Datum: the pivot axis. x points outward from the tool's centre line, y up along the leg.

- Job: one of a mirrored pair of legs in an inside caliper. It measures by its tip, about 150 mm below the pivot, and swings from −0.8° to 29.9°.
- The pair must enter a 20 mm bore when parallel.
- Pivot: a 5.9 mm waist on the datum, between 9.5 mm flanges 4.86 mm apart.
- Spring: a 0.8 mm strip presses inward with up to 53 N at (6.9, 4.2). Its forked end has a 5.1 mm gap.
- Grip stem: 2.5 mm, on the centre line above the pivot.
- An M3 screw passes through the leg. Its axis always runs through (10.6, −27) and rises 2° to 26° toward the inner edge.
- A washer with a ball nose of 3.2 mm radius, centred on that point, pushes inward with up to 384 N while the feet are held 143 mm down.
- 3,000 a year; oily workshop.

The bore sets the width: the leg runs from x = 2 to 9 mm and its tip to 9.6 mm, so the pair measures 19.2 mm. It is laser-cut from 5 mm C45 plate and ground to 4.8 mm, to run between the flanges and inside the fork.

The screw's slot is 3.2 mm wide and flares by 30° toward the inner edge, past the 26° needed. It leaves walls of 0.8 mm. With 384 N on the washer, the leg carries 384 × 27 × 116 / 143 = 8,400 N·mm there, about 940 MPa beside the countersink, so it is hardened through.

A 90° countersink, 5.8 mm across, lets the ball nose turn and rock. A rounded notch takes the spring's end. The bevelled top and a 3 mm groove clear the stem at full swing.

The foot thins toward the toe. The tip is ground to a ball of 2 mm radius, so it touches a bore at one point.

The model, in FreeCAD:

```python
"""Sliding leg."""

import FreeCAD as App
import Part
from FreeCAD import Vector
from math import cos, radians, sin, sqrt, tan

LEG_ANGLE = 12.5  # each leg from the upright
LEG_T, TOE_T = 4.8, 1  # 5 mm plate, ground clean above the knee and thinned toward the toe
LEG_W, INNER = 7, 2
OUTER = INNER + LEG_W
KNEE, HEEL, TOE, HEEL_R = -121, -146.1, -151.5, 6
OUTLINE = [(OUTER, 11.3, 0.2), (INNER, 2.8, 0), (INNER, HEEL, HEEL_R), (9, TOE, 0.7),  # x, y, corner radius
           (10.1, -149.8, 0.7), (5.3, -144.2, 2.5), (OUTER, KNEE, 20)]
TIP_AT, TIP_R, TIP_ANGLE = Vector(7.6, -149.6, 0), 2, 45  # the toe is ground to a ball face, and meets a bore at one point
NOTCH_R, NOTCH_FLANKS = 0.6, (-12, 38)  # the bow's end rocks between the flanks
RELIEF_D, RELIEF_ANGLE = 3, 30  # a groove that clears the stem at full opening
SLOT_W, SLOT_FLARE = 3.2, 30  # the screw swings in a flared slot
SEAT_D = 5.8  # 90 degree countersink in which the washer turns and rocks
WAIST_D = 6
BOW_T = 0.8
BOW_R, BOW_SWEEP, BOW_TAIL = 10.9, 150, 1.9


def turned(x, y, angle):
    """The vector (x, y), turned about Z by an angle in degrees."""
    c, s = cos(radians(angle)), sin(radians(angle))
    return Vector(x * c - y * s, x * s + y * c, 0)


BOW_CENTRE = Vector(1.8, 16.3, 0)
BOW_END = BOW_CENTRE + turned(BOW_TAIL, BOW_R + BOW_T / 2, -BOW_SWEEP)
NOSE_R = 3.2
SEAT_AT = Vector(OUTER + NOSE_R * sqrt(2) - SEAT_D / 2, -27, 0)
SLOT = [(x, SEAT_AT.y, SEAT_AT.y + (SEAT_AT.x - x) * tan(radians(SLOT_FLARE))) for x in (INNER, OUTER)]


def leg_outline():
    """The outline of both legs, with stock on the toe, and the notch in whose root the bow's end bears."""
    low, high = NOTCH_FLANKS
    centre = BOW_END - turned(sqrt(NOTCH_R**2 - BOW_T**2 / 4), 0, -BOW_SWEEP)
    centre = turned(centre.x, centre.y, -LEG_ANGLE)
    root = centre - turned(NOTCH_R / sin(radians(high - low) / 2), 0, (low + high) / 2)
    lips = [(OUTER, root.y + (OUTER - root.x) * tan(radians(flank)), 0) for flank in NOTCH_FLANKS]
    return [*OUTLINE, lips[0], (root.x, root.y, NOTCH_R), lips[1]]


def slot_wire(x, low, high):
    """A slot across the leg at x, its end arcs centred at low and high."""
    r = SLOT_W / 2
    return Part.Wire([
        Part.LineSegment(Vector(x, low, r), Vector(x, high, r)).toShape(),
        Part.Arc(Vector(x, high, r), Vector(x, high + r, 0), Vector(x, high, -r)).toShape(),
        Part.LineSegment(Vector(x, high, -r), Vector(x, low, -r)).toShape(),
        Part.Arc(Vector(x, low, -r), Vector(x, low - r, 0), Vector(x, low, r)).toShape(),
    ])


def leg_with(way):
    """Outline, spool groove, stem relief, thinned foot, ball tip, and the screw's way."""
    corners = leg_outline()
    points = [Vector(x, y, -LEG_T / 2) for x, y, _ in corners]
    leg = Part.Face(Part.makePolygon(points + points[:1])).extrude(Vector(0, 0, LEG_T))
    for x, y, radius in corners:
        if radius:
            corner = Vector(x, y, 0)
            edge = min(leg.Edges, key=lambda e: e.CenterOfMass.distanceToPoint(corner))
            leg = leg.makeFillet(radius, [edge])

    waist = Part.makeCylinder(WAIST_D / 2, LEG_T, Vector(0, 0, LEG_T / 2), Vector(0, 0, -1))

    relief = Part.makeCylinder(
        RELIEF_D / 2, 2 * OUTER, turned(0, 2 * OUTER, -RELIEF_ANGLE), turned(0, -1, -RELIEF_ANGLE)
    )

    wedge = [Vector(0, KNEE, LEG_T / 2), Vector(0, TOE, LEG_T / 2), Vector(0, TOE, TOE_T / 2)]
    thinning = Part.Face(Part.makePolygon(wedge + wedge[:1])).extrude(Vector(2 * OUTER, 0, 0))

    tip_dir = turned(1, 0, -TIP_ANGLE)
    ball = Part.makeCylinder(2 * TIP_R, 2 * TIP_R, TIP_AT, tip_dir).cut(
        Part.makeSphere(TIP_R, TIP_AT, tip_dir)
    )

    slot = Part.makeLoft([slot_wire(*section) for section in way], True, True)

    return (
        leg.cut(waist)
        .cut(relief)
        .cut(thinning)
        .cut(thinning.mirror(Vector(0, 0, 0), Vector(0, 0, 1)))
        .cut(ball)
        .cut(slot)
    )


seat = Part.makeCone(SEAT_D / 2, 0, SEAT_D / 2, Vector(OUTER, SEAT_AT.y, 0), Vector(-1, 0, 0))

result = leg_with(SLOT).cut(seat).removeSplitter()
Part.show(result)
```
